This is the iron body of a six-pole permanent-magnet rotor. It joins the magnets to the shaft and closes their magnetic circuit.

- Shaft seat: 26.04 mm, plain, with 80 mm of length for the core.
- Magnets: two in line on each pole, each 22 mm wide, 39.9 mm long and 5 mm thick in the middle, with a flat underside. Their curved tops must lie on a 54.2 mm circle. A bandage is wound over them, and nothing else may stand outside that circle.
- Each end is closed by a 4 mm ring.

Torque peaks at 7.5 Nm and reverses at every stroke; the speed is 3,000 rpm. The magnets are bonded, but glue alone shouldn't have to place them or stop them sliding sideways. 2,000 cores a year.

Six rows of flat-bottomed magnets ask for six flats, and bright hexagon bar has them already. A bar of 46 mm across flats measures 53.1 mm over its corners, just inside the 54.2 mm circle. So the core is sawn from free-cutting steel bar, faced to 80 mm and bored.

A channel 22.1 mm wide and 0.9 mm deep is milled along each flat. Its floor lies 22.1 mm from the axis, which puts the tops of the 5 mm magnets on their circle. The 2.2 mm lips left beside it place the magnets and take the sideways push when the torque reverses. Between channel and bore 9.1 mm of steel remains for the flux.

The bore is 26 mm, 0.04 mm under the shaft, so the core is shrunk on and needs no key. Chamfers of 0.6 mm at the bore help it on.

The model, in CadQuery:

```python
"""Rotor core."""

import math

import cadquery as cq

LAMINATIONS = 160
LAMINATION_T = 0.5
STACK_L = LAMINATIONS * LAMINATION_T
POLES = 6
CORE_AF = 46
CORE_BORE = 26
CORE_CHAMFER = 0.6
MAGNET_W = 22
MAGNET_T = 5
MAGNET_D = 54.2
MAGNET_PLAY = 0.1
POCKET_W = MAGNET_W + MAGNET_PLAY
POCKET_FLOOR = MAGNET_D / 2 - MAGNET_T

# solid hexagon bar; a channel in each flat locates the magnets of one pole
core = (
    cq.Workplane("XY")
    .polygon(POLES, CORE_AF / math.cos(math.pi / POLES))
    .circle(CORE_BORE / 2)
    .extrude(STACK_L)
    .polarArray(POCKET_FLOOR + MAGNET_T / 2, 90, 360, POLES)
    .rect(MAGNET_T, POCKET_W)
    .cutBlind(STACK_L)
    .edges("%CIRCLE")
    .chamfer(CORE_CHAMFER)
)

result = core
```
